Tank and battery of a spraying drone are lowered by hand into one open bay. Below the frame, a guide on each side keeps both from swinging.

Datum: y from the aircraft's centre line; x aft from the first bolt; top face against the frame's underside.

- M5 bolts clamp it at x = 0, 50, 90, 130 and 180, all at y = 144, and must stay tight for years.
- The tank's neck has its flat side at y = 100 and its back at x = 91 on the centre line, drawing in to x = 89 at the corner, which is rounded to 16 mm.
- The battery's front is at x = 105 and its side at y = 118. Its upright corners are rounded to 6 mm. It weighs 7.2 kg, has sharp-edged grooves in its metal walls, and may arrive 4 mm out of place.
- A hard landing can throw the battery forward with 71 N on each guide.
- Keep within y = 155 and 25 mm of depth.
- The same piece must fit left and right.
- Wet, chemicals; 800 a year.

A metal battery case slides past this piece at every exchange, so it should be soft, slippery and indifferent to chemicals: HDPE, routed from 20 mm sheet. The outline is flat work that needs no mould.

It clears the neck's side by 2 mm and the battery by 0.6 mm. Between neck and battery a finger 11.4 mm thick reaches in to y = 76 and stops the battery from moving forward. With 71 N spread over its free 13 mm, its bending stress stays below 2 MPa.

The battery may arrive 4 mm off, so the corner opens in a 5 mm ramp at 45°. Both faces have the ramp, and the piece can be turned over for the other side.

HDPE creeps under a bolt. The holes are therefore 6.9 mm, a press fit for 7 mm metal sleeves that take the clamping force. Two windows save weight.

The part in CadQuery (millimetres):

```python
"""Bay guide. Under each side of the frame: it steadies the tank's neck and the battery. It has a ramp on both faces, as it serves either side.

x = 0 lies 10 mm aft of the first bolt. It is drawn as the right-hand piece, with its top face at z = 20.
"""

import cadquery as cq

BOLT_Y = 144
RAIL_BOLTS, CHEEK_BOLTS = (-10, 40, 80), (120, 170)
BOLT_SLEEVE = 7
NECK_Y = 100
GUIDE_X, GUIDE_Y, GUIDE_R, GUIDE_RAMP = 94.4, 118.6, 4.2, 5  # the ramps are wider than the 4 mm by which the battery may be out of place
GUIDE_T, GUIDE_HOLE = 20, BOLT_SLEEVE - 0.1  # pressed-in sleeves keep the bolts' force off the plastic
GUIDE_PLAN = [(-20, NECK_Y + 2), (69, NECK_Y + 2), (83, 89), (83, 76), (GUIDE_X, 76), (GUIDE_X, GUIDE_Y), (181, GUIDE_Y), (181, 151), (-20, 151)]
GUIDE_WINDOWS = [(15, 122, 56, 26), (68, 121, 30, 22)]


def outline(points, r):
    """A polygon with its corners rounded to r."""
    return cq.Sketch().polygon([*points, points[0]]).vertices().fillet(r).reset()


def guide_corner(inset, z):
    """The pack's corner of the bay at a height, moved in by inset."""
    x0, x1 = GUIDE_X + inset, 220 - inset
    y0, y1 = 40 + inset, GUIDE_Y - inset
    corner = outline([(x0, y0), (x1, y0), (x1, y1), (x0, y1)], GUIDE_R - inset)
    return corner.moved(cq.Location((0, 0, z)))


guide = cq.Workplane("XY").placeSketch(outline(GUIDE_PLAN, GUIDE_R)).extrude(GUIDE_T)

for x, y, length, width in GUIDE_WINDOWS:
    window = (
        cq.Workplane("XY")
        .box(length, width, GUIDE_T, centered=(True, True, False))
        .edges("|Z")
        .fillet(6)
        .translate((x, y, 0))
    )
    guide = guide.cut(window)

bolts = (
    cq.Workplane("XY")
    .pushPoints([(x, BOLT_Y) for x in (*RAIL_BOLTS, *CHEEK_BOLTS)])
    .circle(GUIDE_HOLE / 2)
    .extrude(GUIDE_T)
)
guide = guide.cut(bolts)

for face, way in ((0, 1), (GUIDE_T, -1)):
    ramp = (
        cq.Workplane("XY")
        .placeSketch(
            guide_corner(1, face + way * (GUIDE_RAMP + 1)),
            guide_corner(-GUIDE_RAMP - 1, face - way),
        )
        .loft(ruled=True)
    )
    guide = guide.cut(ramp)

result = guide
```
